In a mower's cutting-height adjuster, one part must tie together the tops of two guide rods and the lift screw, and so hold the gear on one rod 44 mm from the pinion on the screw. Take the blade axis as x = y = 0 and the tops of two support pillars as z = 0: the pillars take 3.9 mm screws at (±43.5, 11.5), the 8 mm steel rods stand at (±39.9, 33.4) and end at z 12, and the screw's 19 mm journal at (0, 52) runs from z −0.5 to 7 above a 34 mm collar. The gear's hub rests at z 3 and its teeth begin at 7.5, the sliding carrier rises to −3.5, and forcing the knob at its lower stop pushes the collar up with about 60 N; 20,000 a year, inside a dry housing.

Gear distance depends on three holes, so I put all three in one moulding of PA6 with 30 % glass, which stays stiff. The rod seats are cored and then reamed together to 7.95 mm, a press fit on the rods.

The plate is 3 mm thick, which puts its top where the gear's hub rests. That is short for a rod seat, so each seat hangs 3 mm lower in a 14 mm boss. It is then 6 mm long and still clears the carrier by 0.5 mm. The journal's boss rises to 7 mm, half a millimetre under the gear's teeth, and gives a bearing 7 mm long with 0.2 to 0.4 mm of play.

The plate is an arch with a leg to each pillar. If the screws alone held the 60 N, the legs would see 60 x 40.5 / 36 mm³ = 67 MPa across the screw holes, which this material carries even when moist. The rods help as well.

CAD program (FreeCAD, mm):

```python
"""Gear bridge. It holds the rods' upper ends and the lift screw's journal, and so the distance of the gears.
Heights count from the ground under the mower: the pillars' tops, z = 0 in the brief, lie at 191.5 here."""

import math
import FreeCAD as App
import Part
from FreeCAD import Vector


def both(*spots):
    """The spots on the right, then their mirror images on the left."""
    return [*spots, *((-x, *rest) for x, *rest in reversed(spots) if x)]


DRAFT = 1.0
KNOB_AT = (0, 242)
CUT_HIGH = 65
DISC_AT = (0, 190)
CUP_TOP = 123
COLLAR_Z = CUT_HIGH + CUP_TOP
JOURNAL_D = 19
MODULE = 1
PINION_TEETH = 16
KNOB_TEETH = 72
GEAR_Z = (199, 205)
REACH = KNOB_AT[1] - DISC_AT[1]
LIFT_TURN = -2 * math.degrees(math.asin(MODULE * (PINION_TEETH + KNOB_TEETH) / 4 / REACH))  # minus the angle between the screw and each rod, seen from the blade axis
RODS = both((-REACH * math.sin(math.radians(LIFT_TURN)), REACH * math.cos(math.radians(LIFT_TURN))))
ROD_SEAT = 7.95
BRIDGE_Z, BRIDGE_T, BRIDGE_SCREWS = COLLAR_Z + 3.5, 3, both((43.5, 11.5))


def lean(height, degrees=DRAFT):
    """How far a drafted wall moves over that height."""
    return height * math.tan(math.radians(degrees))


def peg(at, d, z0, z1, draft=DRAFT):
    """A round stub or core pin, d across at z0, that narrows toward z1."""
    height = abs(z1 - z0)
    return Part.makeCone(d / 2, d / 2 - lean(height, draft), height, Vector(*at, z0), Vector(0, 0, z1 - z0))


def bore(at, d, z0, z1):
    return Part.makeCylinder(d / 2, z1 - z0, Vector(*at, z0))


top, low = BRIDGE_Z + BRIDGE_T, COLLAR_Z + 0.5

outline = [Vector(x, y, BRIDGE_Z) for x, y in both((12, 34), (31, 24), (36, 4), (51, 4), (49, 41), (12, 67))]
plate = Part.Face(Part.makePolygon(outline + outline[:1])).extrude(Vector(0, 0, BRIDGE_T))
uprights = [e for e in plate.Edges if e.BoundBox.ZLength > BRIDGE_T / 2]
plate = plate.makeFillet(4, uprights)

bridge = plate.multiFuse([peg((0, REACH), JOURNAL_D + 6.5, top - 1, GEAR_Z[0] - 0.5), *(peg(at, 14, BRIDGE_Z + 1, low) for at in RODS)]).removeSplitter()
for at in RODS:
    bridge = bridge.cut(bore(at, ROD_SEAT, low, top))
    bridge = bridge.cut(peg(at, ROD_SEAT + 1.2, low - 0.1, low + 0.7, 45))
bridge = bridge.cut(peg((0, REACH), JOURNAL_D + 0.4, BRIDGE_Z - 1, GEAR_Z[0], 0.55))
bridge = bridge.cut(peg((0, REACH), JOURNAL_D + 1.6, BRIDGE_Z - 0.1, BRIDGE_Z + 0.7, 45))
for at in BRIDGE_SCREWS:
    bridge = bridge.cut(bore(at, 4.4, low, top))

result = bridge.removeSplitter()
Part.show(result)
```
